We need the cross-member that carries a rover's dash. It spans the two frame rails, which are 6061 box section with 6 mm walls and inner faces 280 mm apart.

The dash is a 5 mm plate that lies flat on the bar's driver side. Measured from the middle of the span, it has 9 mm holes at 40 and 110 mm to either side, in one row 12.5 mm below its top edge. M6 screws with thick washers go in from the driver's side and reach 8 mm into your part.

The dash holds the steering column. A driver who pulls on the steering wheel with 300 N does so 420 mm from the bar, and so twists it with 126 N m. Expect rain and mud. We build 100 a year.

The main load is twist, which a tube would carry at less weight. I use solid square bar because it gives the screws depth for their threads. A thin-walled tube would need inserts.

The bar is 25 x 25 mm 6061, sawn to 280 mm and welded to the rails, which are the same alloy. Each end takes half the twist: 63 N m / (0.208 x 25³) = 19 MPa in the plain bar. Even if a hole tripled that locally, it would stay below the 66 MPa of shear that I allow beside a weld.

The 25 mm face puts the screws on its middle line, flush with the dash's top edge. They hold the 126 N m over 12.5 mm, about 2.5 kN each. The four M6 holes are blind, threaded 13 mm deep and drilled to 17, so the screws cannot bottom and no water comes through.

CAD program (CadQuery, mm):

```python
"""Dash bar."""

import cadquery as cq

TAP_DRILL = {3: 2.5, 4: 3.3, 5: 4.2, 6: 5, 8: 6.8, 10: 8.5}
RAIL_W = 25
HALF_WIDTH = 165
INNER_WIDTH = 2 * (HALF_WIDTH - RAIL_W)
DASH_BAR = 25
DASH_SCREW_Y = (-110, -40, 40, 110)
length = INNER_WIDTH
holes = DASH_SCREW_Y

bar = (
    cq.Workplane("XY")
    .box(DASH_BAR, DASH_BAR, length)
    .copyWorkplane(cq.Workplane("YZ", origin=(DASH_BAR / 2, 0, 0)))
    .pushPoints([(0, z) for z in holes])
    .cboreHole(TAP_DRILL[6], 6, 13, depth=17)  # M6
)

result = bar
```
